In a small servo's gear train, this wheel takes the first 30:7 reduction from the motor, turns at up to 7,000 rpm and passes 6.1 mN m to a bronze pinion on its own axis. The motor's pinion stands 5.55 mm away and has 7 teeth of module 0.3 at 20°, shifted by +0.5 and 2.93 mm over the tips; the bronze pinion's 7 teeth are turned down to 2.03 mm below a shoulder that lies 0.7 mm above the gear's resting face. The next wheel passes 1.2 mm above that face, the room is 9.8 mm wide, the moulded centres may open by nearly 0.1 mm, and 100,000 are made a year.

At the rim the load is only 6.1 / 4.5 = 1.4 N, so free-cutting brass is strong enough and quick to turn, broach and hob. Thirty teeth with a shift of -0.5 match the pinion at 5.55 mm. The wheel is 9.36 mm across and 0.7 mm thick, which leaves about 0.2 mm to each wall and 0.5 mm to the next wheel.

The tips are 1.1 modules long before the shift. With so few pinion teeth, that extra length keeps the mesh unbroken when the centres open. The teeth are 0.03 mm thin for backlash.

The bore has the section of the pinion's turned-down teeth, 2.0 mm over its slots, so the flanks carry the torque and the 0.03 mm press centres the wheel. A 0.15 mm countersink in the underside gives the soft pinion's end room to be spread, which clamps the wheel against the shoulder.

The part in build123d (millimetres):

```python
"""First wheel."""

import math
from build123d import *

MODULE = 0.3
TEETH_SUM = 37  # of each pair
PINION_TEETH = {0: 7, 1: 7, 2: 8, 3: 8}  # 0 is the motor's
WHEEL_TEETH = {gear + 1: TEETH_SUM - teeth for gear, teeth in PINION_TEETH.items()}  # 4 is the output gear
FACE = {1: 0.7, 2: 0.8, 3: 1.2, 4: 3.0}
PRESSURE_ANGLE = 20
SHIFT = {1: 0.5, 2: 0.5, 3: 0.6, 4: 0.5}  # of each stage: its pinion plus, its wheel minus
PINION_TIP_D = {0: 2.93, 1: 2.93, 2: 3.28, 3: 3.25}  # leaves a land of a quarter module
WHEEL_ADDENDUM, DEDENDUM = 1.1, 1.25  # modules; the long tips keep each mesh unbroken until its centres open by 0.1
BACKLASH = 0.03  # off the wheels' teeth
SEAT_D = {1: 2.0, 2: 2.5, 3: 2.5}  # over the slots of each wheel's splined bore
SEAT_DRILL_D = {1: 1.75, 2: 2.05, 3: 2.05}
FLANK_PRESS = 0.01
STAKE = {1: 0.15}  # the countersink that the bronze pinion's end is spread into; the steel pinions are only pressed in
SMALL_CHAMFER = 0.1
UP = (Align.CENTER, Align.CENTER, Align.MIN)


def level(z):
    return Plane.XY.offset(z)


def facing_down(z):
    return Plane((0, 0, z), x_dir=(1, 0, 0), z_dir=(0, 0, -1))


def wheel_tip_d(gear):
    return MODULE * (WHEEL_TEETH[gear] + 2 * (WHEEL_ADDENDUM - SHIFT[gear]))


def gear_outline(teeth, shift, tip_d, thinner=0.0):
    """Hobbed spur teeth, the first on +X: the root curve that the hob's corner leaves, then the involute."""
    alpha, step = math.radians(PRESSURE_ANGLE), 2 * math.pi / teeth
    pitch_r, tip_r = MODULE * teeth / 2, tip_d / 2
    base_r, root_r = pitch_r * math.cos(alpha), pitch_r - MODULE * (DEDENDUM - shift)

    def half_thickness(depth):
        return (MODULE * (math.pi / 4 + depth * math.tan(alpha)) - thinner / 2) / pitch_r

    def involute(r):
        roll = math.acos(base_r / r)
        return half_thickness(shift) + math.tan(alpha) - alpha - math.tan(roll) + roll

    def root(r):
        roll = math.acos(root_r / r)
        return half_thickness(DEDENDUM) + root_r * math.tan(roll) / pitch_r - roll

    def spaced(low, high):
        return [low + (high - low) * (k / 4) ** 2 for k in range(5)]

    def at(r, angle):
        return r * math.cos(angle), r * math.sin(angle)

    form_r = next(r for r in (base_r + k / 1000 for k in range(1000)) if involute(r) <= root(r))
    flank = [(r, involute(r)) for r in spaced(form_r, tip_r)]
    foot = [(r, root(r)) for r in spaced(root_r, form_r)[:-1]] + flank[:1]
    with BuildSketch() as outline:
        with BuildLine():
            for mid in (k * step for k in range(teeth)):
                for side in (-1, 1):
                    for curve in (foot, flank):
                        Spline([at(r, mid + side * half) for r, half in curve])
                ThreePointArc(at(tip_r, mid - involute(tip_r)), at(tip_r, mid), at(tip_r, mid + involute(tip_r)))
                ThreePointArc(at(root_r, mid + root(root_r)), at(root_r, mid + step / 2), at(root_r, mid + step - root(root_r)))
        make_face()
    return outline.sketch


def pinion_outline(gear, thinner=0.0):
    return gear_outline(PINION_TEETH[gear], SHIFT[gear + 1], PINION_TIP_D[gear], thinner)


def wheel_outline(gear):
    return gear_outline(WHEEL_TEETH[gear], -SHIFT[gear], wheel_tip_d(gear), BACKLASH)


def seat_outline(gear):
    """A wheel's bore: the section of its pinion's turned-down teeth, half a pitch back from the wheel's own."""
    with BuildSketch() as outline:
        add(pinion_outline(gear, FLANK_PRESS), rotation=-180 / WHEEL_TEETH[gear])
        Circle(SEAT_D[gear] / 2, mode=Mode.INTERSECT)
        Circle(SEAT_DRILL_D[gear] / 2)
    return outline.sketch


def mouth_d(gear):
    return SEAT_D[gear] + 2 * STAKE.get(gear, SMALL_CHAMFER)


gear = 1

mouth_r = mouth_d(gear) / 2
with BuildPart() as part:
    extrude(wheel_outline(gear), FACE[gear])
    with Locations(level(0) if gear in STAKE else facing_down(FACE[gear])):
        Cone(mouth_r, 0, mouth_r, align=UP, mode=Mode.SUBTRACT)
    extrude(seat_outline(gear), FACE[gear], mode=Mode.SUBTRACT)

result = part.part
```
